Each of 200,000 drive trays a year carries an identification label on the inner face of its steel front shelf, where it can be read through the air holes while the tray is empty. The flat strip free for it runs from 1.7 to 11 mm ahead of the screen's back face, between notches in the shelf's edge and the skirt of the front moulding, and is over 90 mm wide. It goes on before the other parts are fitted, and must then stay put in the stream of cooling air, damp or dry.

Nothing loads the label, so it is the simplest thing that stays legible: white self-adhesive PET film, 0.1 mm thick, cut on a steel-rule die. PET keeps its size in damp and dry air, where paper would swell and curl.

At 8 mm deep it fits the 9.3 mm strip with a little room at both edges for placing by hand. The 30 mm length is a free choice, well inside the width available. The corners are rounded to 1 mm, because a sharp corner is where a label starts to peel.

The model, in CadQuery:

```python
"""Label, centred on the origin with its adhesive face at z = 0; the screen's back face is at y = -6.5."""

import cadquery as cq

LABEL_W = 30
LABEL_D = 8
LABEL_T = 0.1
LABEL_CORNER = 1

result = (
    cq.Workplane("XY")
    .rect(LABEL_W, LABEL_D)
    .extrude(LABEL_T)
    .edges("|Z")
    .fillet(LABEL_CORNER)
)
```
